A sand-filled high-voltage fuse lies inside a transformer's oil. If oil seeps into the sand, the fuse can no longer clear a fault. This part keeps the oil out.

Datum: the fuse's middle; sizes repeat at both ends.

- Fuse body: porcelain tube, 45 mm outside, ending at 110 mm.
- Brass end caps: 45 mm disc from 110 to 116 mm with a 3 mm rounded edge, then a 16 mm boss to 128 mm. The cap's joint with the tube is not oil-tight.
- Terminal: 22 mm across, screwed down on the boss's end face. A 16 × 2.5 mm O-ring round its neck needs a flat seat level with that face and a wall round it.
- A split clamp with a 55 mm bore grips the part from 20 to 70 mm on one side.
- 12 kV class; hot mineral oil.
- 900 a year.

The leak paths are the joints between porcelain and brass, so I cast epoxy over the whole fuse and leave only the terminals to be sealed by O-rings. A slipped-on sleeve would need more seals.

The clamp sets the outside at 55 mm, which leaves a 5 mm wall over the tube. At the ends the outside tapers from 55 to 34 mm. Thanks to the cap's rounded edge, the resin there is still 5 mm thick; over a sharp edge it would be 3.8 mm.

Each end closes in a neck with a well, 23 mm across and 8 mm deep. Its floor lies level with the boss's end face and is the O-ring's seat. The overall length is 272 mm.

The resin is poured under vacuum, since bubbles would weaken the insulation. The mould parts along the fuse, and a slide at each end forms the well. At 900 a year one mould is soon repaid.

The part in FreeCAD (millimetres):

```python
"""Backup jacket."""

import math
import FreeCAD as App
import Part
from FreeCAD import Vector

BACKUP_D = 55
BACKUP_TUBE_D = 45
BACKUP_TUBE_L = 220
END_CAP_T = 6
END_CAP_R = 3
END_CAP_BOSS_D = 16
END_CAP_H = 18
BACKUP_SEAT_Z = BACKUP_TUBE_L / 2 + END_CAP_H
JACKET_NECK_D = 34
JACKET_NECK_L = 8
SEAL_WELL_D = 23


def make_backup_jacket():
    r, neck, tube, end, top = BACKUP_D / 2, JACKET_NECK_D / 2, BACKUP_TUBE_D / 2, BACKUP_TUBE_L / 2, BACKUP_SEAT_Z + JACKET_NECK_L
    well, boss, crown = SEAL_WELL_D / 2, END_CAP_BOSS_D / 2, end + END_CAP_T

    # Half section (radius, z)
    points = [
        (tube, crown - END_CAP_R),
        (tube, 0),
        (r, 0),
        (r, crown),
        (neck, BACKUP_SEAT_Z),
        (neck, top),
        (well, top),
        (well, BACKUP_SEAT_Z),
        (boss, BACKUP_SEAT_Z),
        (boss, crown),
        (tube - END_CAP_R, crown),
    ]
    points = [Vector(x, 0, z) for x, z in points]
    lines = Part.makePolygon(points)

    # The live edge of the end cap is round
    d = END_CAP_R * (1 - math.sqrt(0.5))
    arc = Part.Arc(points[-1], Vector(tube - d, 0, crown - d), points[0]).toShape()

    section = Part.Face(Part.Wire(lines.Edges + [arc]))
    half = section.revolve(Vector(0, 0, 0), Vector(0, 0, 1), 360)
    return half.fuse(half.mirror(Vector(0, 0, 0), Vector(0, 0, 1)))


result = make_backup_jacket()
Part.show(result)
```
